- First gear of a robot's elbow drive, on the shaft of a 1 kW servo motor.
- Datum: the motor's flange face; distances run along the shaft.
- Shaft: 16 mm, shoulder at 6 mm, end at 36 mm, 5 mm key, M6 thread in the end.
- Drives a wheel with 84 teeth of module 1.75, 20°, no profile shift, at 91 mm centre distance. The wheel's teeth lie from 22 to 36 mm.
- Room: a 44 mm bore round the shaft, down to 48 mm.
- Torque 4 N m steady, 12 N m peak, both ways, at up to 3,990 rpm.
- Runs in grease. Teeth can't be ground after hardening.
- 2,000 a year.

Centre distance and wheel leave one tooth count: 2 × 91/1.75 − 84 = 20. That is enough to avoid undercut without profile shift.

At 12 N m the tooth force is 12/0.0175 = 690 N. On 14 mm of face the flank pressure is about 620 MPa, too much for soft steel at this speed. So the gear is 16MnCr5, case hardened. Its teeth are hobbed to size first and thinned by 0.09 mm, which leaves play for distortion.

The teeth are 16 mm wide and overlap the wheel by 1 mm at each end. A 30 mm hub fills the way to the shaft's shoulder. It lies just under the 30.6 mm root circle, so the hob runs out over it, and it keeps 4.7 mm of wall over the keyway.

The gear ends at 37 mm, 1 mm past the shaft, so a washer and screw clamp it on the shoulder and don't bottom on the shaft. The bore is broached for the key.

The part in CadQuery (millimetres):

```python
"""J3 pinion. The motor's flange face is z = 120, and its shaft points to -z."""

import math
import cadquery as cq

LEAD_IN = 0.5
KEY_SEAT = {3: (3, 1.8, 1.4), 4: (4, 2.5, 1.8), 5: (5, 3, 2.3), 6: (6, 3.5, 2.8), 8: (7, 4, 3.3)}  # DIN 6885: height, depth in shaft, in hub
PINION_TEETH = (83, 99)
PINION_HUB = 114

# Involute spur teeth of 20 degrees
module = 1.75
count = 20
tip = module * (count + 2) / 2
backlash = 0.05 * module

shaft = 16
key = 5


def polar(radius, angle):
    return radius * math.cos(math.radians(angle)), radius * math.sin(math.radians(angle))


def teeth(z):
    """The outline of a spur gear, with a tooth on +x."""
    pressure = math.radians(20)
    base = module * count / 2 * math.cos(pressure)
    root = tip - 2.25 * module
    middle = (base + tip) / 2
    at_pitch = (math.pi / 2 - backlash / module) / count

    def flank(radius, tooth, way):
        roll = math.acos(base / max(radius, base))
        return polar(radius, 360 * tooth / count + way * math.degrees(at_pitch + math.tan(pressure) - pressure - math.tan(roll) + roll))

    outline = cq.Workplane("XY", origin=(0, 0, z)).moveTo(*flank(root, 0, -1))
    for k in range(count):
        outline = (
            outline
            .lineTo(*flank(base, k, -1))
            .threePointArc(flank(middle, k, -1), flank(tip, k, -1))
            .threePointArc(flank(tip, k, 0), flank(tip, k, 1))
            .threePointArc(flank(middle, k, 1), flank(base, k, 1))
            .lineTo(*flank(root, k, 1))
            .threePointArc(flank(root, k + 0.5, 0), flank(root, k + 1, -1))
        )
    return outline.close()


def keyway_to(shaft, width):
    return shaft / 2 + KEY_SEAT[width][2]


z0, z1 = PINION_TEETH

# The turned blank
wheel = (
    cq.Workplane("XY", origin=(0, 0, z0))
    .circle(tip)
    .extrude(z1 - z0)
    .edges("%CIRCLE")
    .chamfer(LEAD_IN)
    .faces(">Z")
    .workplane()
    .circle((shaft + 14) / 2)
    .extrude(PINION_HUB - z1)
    .faces(">Z")
    .edges()
    .chamfer(LEAD_IN)
    .faces(">Z")
    .workplane()
    .hole(shaft)
    .edges(cq.selectors.RadiusNthSelector(0))
    .chamfer(LEAD_IN)
)

# The hub's keyway, toward +x
keyway = (
    cq.Workplane("XY", origin=(0, 0, z0))
    .center(keyway_to(shaft, key) / 2, 0)
    .rect(keyway_to(shaft, key), key)
    .extrude(PINION_HUB - z0)
)

# The tooth gaps
gaps = (
    cq.Workplane("XY", origin=(0, 0, z0))
    .circle(tip + 1)
    .extrude(z1 - z0)
    .cut(teeth(z0).extrude(z1 - z0))
)

result = wheel.cut(keyway).cut(gaps)
```
